Cleaners change the dust bag of a vacuum robot through a round front opening. We need its lid, 4,000 a year. It must come off with one hand and no tools, seal the bag chamber, and leave nothing outside to catch on furniture.

Datum: centre of the chamber's mouth; y forward, z up.
- The mouth's plane leans back 21°. A foam ring on it, 176 × 180 mm inside and 7 mm wide, stands 3.5 mm proud and should be squeezed by about a third of its 4.5 mm.
- The opening is about 234 mm across at the surface and flares forward by 1° a side.
- The surrounding surface lies 15 mm ahead at the centre. It leans back in a smooth curve, by about 14° at z −100, 21° at z 0 and 27° at z 100, and bows sideways at 900 mm radius.
- Three steel screw heads, 8 mm across and 1.5 mm high, face forward from x ±106, y −2, z 0 and from x 0, y 37, z −103. Each lies in a cup 12.4 mm across, which flares forward by 1° a side and ends at the mouth's plane.
- The chamber is under suction in use.
- The dust bag's front lies 7 mm behind the mouth's plane.

Suction pulls the lid shut while the fan runs, so the fixing only has to hold it at rest. Three magnets do that on the steel screw heads already there. Each has an 8 mm pocket in a boss behind the skin, and nothing can wear or snap off. They work against the foam, of which the rib squeezes some 640 x 2 mm: at 10 kPa it pushes with 13 N. Magnets 8 mm across and 5 mm long pull with roughly 8 N each on heads this thin, but the push is centred level with the two at the sides, so the lower one hardly helps: some 16 N hold against 13 N. The foam must be no stiffer than that.

The pockets end at 5 mm, the magnet's length, which leaves at least 2 mm of skin. There is no room for a deeper core: a 6 mm bore that ran on 2.8 mm past each magnet would leave less than 0.5 mm at its thinnest, too little to mould.

The lid is a PC-ABS disc, 3 mm thick at its foot and about 2.5 mm at its top, that continues the surrounding surface, with 1 mm of gap all round. Its edge flares with the opening, so it comes out without scraping. The magnets' bosses, 11.5 mm across, enter the screws' cups and hold it to about 0.5 mm sideways and downward. The cups have no wall above the bosses, so upward only the 1 mm gap stops it. A rib about 2 mm thick follows the chamber's mouth and ends 2 mm ahead of the mouth's plane. That squeezes the foam from 4.5 to 3 mm.

The grip must not catch on anything, so it sits in a dish about 80 mm across and 16 mm deep, whose back reaches 6 mm behind the mouth's plane and just clears the bag. A 36 mm knob rises from the floor and ends flush with the surface, with a rounded edge. At its foot there is some 15 mm of finger room at either side, 20 mm below and only 7 mm above, so the knob is pinched from the sides. Its flanks run along the way out, so a pinch pulls straight. The knob is hollow, to avoid sink marks.

The part in build123d (millimetres):

```python
"""Bag lid. y: forward, z: up; the origin is on the floor under the robot, and the centre of the chamber's mouth is at (0, 154, 394)."""

import math
from functools import cache
from build123d import *

X, Y, Z = Vector(1, 0, 0), Vector(0, 1, 0), Vector(0, 0, 1)
ADD, CUT, KEEP = Mode.ADD, Mode.SUBTRACT, Mode.INTERSECT
SIDES = (-1, 1)  # left, right
WALL = 3
WAIST_Z = 270
STRIP_Z = 497
WAIST_ROWS = [(WAIST_Z, 212, -260, 208, 80, 900), (385, 211, -260, 174, 84, 900), (STRIP_Z, 207, -260, 124, 86, 900)]
LID_D, LID_Z, KNOB_Z, STRIKE = 234, 394, 430, 1.5
CHAMBER, CHAMBER_BACK, MOUTH = (176, 168, 55), -25, Plane((0, 154, LID_Z), X, Y.rotate(Axis.X, 21))


def facing(point, way, across=None):
    """A work plane at a point, with its normal along a direction."""
    way = Vector(way).normalized()
    return Plane(point, across or (Y if abs(way.X) > 0.99 else X - way * way.X), way)


def peg(plane, d, length, draft=0.0, mode=ADD):
    """A round boss or hole that starts on the plane and narrows by the draft."""
    foot = (Align.CENTER, Align.CENTER, Align.MIN)
    with Locations(plane):
        if draft:
            Cone(d / 2, d / 2 - length * math.tan(math.radians(draft)), length, align=foot, mode=mode)
        else:
            Cylinder(d / 2, length, align=foot, mode=mode)


def oblong(plane, width, height, radius=0):
    with BuildSketch(plane) as sketch:
        RectangleRounded(width, height, radius) if radius else Rectangle(width, height)
    return sketch.sketch


def pad(plane, width, height, length, radius=0, draft=0.0, mode=ADD):
    """An oblong boss, rib or pocket that starts on the plane and narrows by the draft."""
    less = length * math.tan(math.radians(draft))
    foot = oblong(plane, width, height, radius)
    if draft:
        loft([foot, oblong(plane.offset(length), width - 2 * less, height - 2 * less, radius and radius - less)], ruled=True, mode=mode)
    else:
        extrude(foot, length, dir=plane.z_dir, mode=mode)


def round_corners(sketch, corners):
    for x, y, *radius in corners:
        if radius and radius[0]:
            fillet(sketch.vertices().sort_by_distance((x, y, 0))[0], radius[0])


def figure(plane, corners):
    """A polygon; a corner's third number is its radius."""
    turn = sum(a[0] * b[1] - b[0] * a[1] for a, b in zip(corners, [*corners[1:], corners[0]]))
    with BuildSketch(plane) as sketch:
        Polygon(*[c[:2] for c in corners[::1 if turn > 0 else -1]], align=None)
        round_corners(sketch, corners)
    return sketch.sketch


def spun(profile, plane=Plane.XY, mode=ADD):
    """A (radius, height) profile revolved about the plane's normal."""
    section = Plane(plane.origin, plane.x_dir, -plane.y_dir)
    revolve(figure(section, profile), Axis(plane.origin, plane.z_dir), mode=mode)


def plan(plane, corners, back=0, front=0, inset=0.0):
    """A symmetric outline from the corners of its right half, back to front; back and front are the radii of crowned ends."""
    right = [c[:2] for c in corners]
    left = [(-x, y) for x, y in right]
    with BuildSketch(plane) as sketch:
        with BuildLine():
            Polyline(*right)
            RadiusArc(right[-1], left[-1], -front) if front else Line(right[-1], left[-1])
            Polyline(*left[::-1])
            RadiusArc(left[0], right[0], -back) if back else Line(left[0], right[0])
        make_face()
        round_corners(sketch, [(s * x, y, r) for s in SIDES for x, y, r in corners])
        if inset:
            offset(amount=-inset, kind=Kind.INTERSECTION)
    return sketch.sketch


def level(z):
    return Plane.XY.offset(z)


def sag(radius, x):
    return radius - math.sqrt(radius ** 2 - x ** 2)


def storey(row, taper, inset, rise=0.0):
    """The outline of a row: its half width holds at y = -100, and its sides close in forward by the taper."""
    z, half, back, front, corner, crown = row
    ends = (back + sag(crown, half), front - sag(crown, half))
    corners = [(half - (y + 100) * math.tan(math.radians(taper)), y, corner) for y in ends]
    return plan(level(z + rise), corners, crown, crown, inset)


def under(plane, depth=0.0):
    """The plane so far below, looking the other way."""
    return Plane(plane.origin - plane.z_dir * depth, plane.x_dir, -plane.z_dir)


def around(plane, radius, count, start=0):
    """Planes on a circle, each with its x pointing outward."""
    ways = [plane.x_dir.rotate(Axis((0, 0, 0), plane.z_dir), start + k * 360 / count) for k in range(count)]
    return [Plane(plane.origin + way * radius, way, plane.z_dir) for way in ways]


def bosses(seats, d, within, gussets=False):
    """Bosses that widen from their seats until they meet the wall of a shell."""
    with BuildPart() as part:
        for seat in seats:
            peg(under(seat), d, 80, -0.5)
            for rib in around(under(seat, 1), 0, 4, 45)[:2] if gussets else ():
                loft([oblong(rib, d - 1, 1.1), oblong(rib.offset(22), d + 22, 1.6)], ruled=True)
        add(within, mode=KEEP)
    add(part.part)


FRONT_SCREWS = [facing((x, y, z), Y) for x, y, z in ((-106, 152, LID_Z), (106, 152, LID_Z), (0, 191, LID_Z - 103))]


@cache
def waist_skin(inset=0.0):
    """The robot's sides and leaning front, whose surface the lid continues; it runs on above and below the lid."""
    low, middle, high = WAIST_ROWS
    rows = [(low[0] - 10, low[1], low[2], low[3] + 2, *low[4:]), middle, (high[0] + 20, high[1] - 1, high[2], high[3] - 11, *high[4:])]
    with BuildPart() as part:
        loft([storey(row, 1.5, inset, rise * inset / 6) for row, rise in zip(rows, (-1, 0, 1))])
    return part.part


def chamber_body(grow=0.0, start=CHAMBER_BACK, seat=0.0):
    """The bag chamber's drafted outline, from its back to a plane parallel to its mouth."""
    grow += (start - CHAMBER_BACK) * math.tan(math.radians(1))
    with BuildPart() as part:
        pad(facing((0, start, LID_Z), Y), CHAMBER[0] + 2 * grow, CHAMBER[1] + 2 * grow, 240 - start, CHAMBER[2] + grow, -1)
        split(bisect_by=MOUTH.offset(seat), keep=Keep.BOTTOM)
    return part.part


knob = facing((0, 154.5, KNOB_Z), Y.rotate(Axis.X, 23))
with BuildPart() as ribs:
    add(chamber_body(0.5, 90, 30))
    pad(facing((0, 110, LID_Z - 0.8), Y), CHAMBER[0] + 4, CHAMBER[1] + 4, 110, CHAMBER[2] + 2, 0.6, CUT)
    split(bisect_by=MOUTH.offset(2))
    add(waist_skin(WALL / 2), mode=KEEP)
stem = facing(knob.origin - Y * 30, Y)
with BuildPart() as grip:  # its flanks run along the lid's way out, so that a pinch pulls
    peg(stem, 36, 50, 1)
    split(bisect_by=knob.offset(-0.6), keep=Keep.BOTTOM)
    fillet(grip.faces().filter_by(GeomType.PLANE).sort_by(Axis.Y)[-1].edges(), 2)
with BuildPart() as hollow:
    peg(stem, 31, 50, 1)
    split(bisect_by=knob.offset(-3.4), keep=Keep.BOTTOM)
with BuildPart() as dish:
    spun([(0, 3), (42, 3), (33, -16, 5), (0, -16)], knob)
    add(grip.part, mode=CUT)
with BuildPart() as part:
    add(waist_skin())
    add(waist_skin(WALL), mode=CUT)
    peg(facing((0, 90, LID_Z), Y, -Z), LID_D - 4.5, 130, -1, KEEP)
    spun([(0, -2), (42.4, -2), (34.6, -18.5, 7), (0, -18.5)], knob)
    add([dish.part, hollow.part], mode=CUT)
    add(ribs.part)
    bosses([under(seat, -STRIKE) for seat in FRONT_SCREWS], 11.5, waist_skin(WALL / 2))
    for seat in FRONT_SCREWS:
        spun([(0, 0), (4.1, 0), (4.05, 5), (0, 5)], seat.offset(STRIKE), CUT)  # magnets, which hold on the screw heads; any deeper, and the skin gets too thin

result = part.part
```
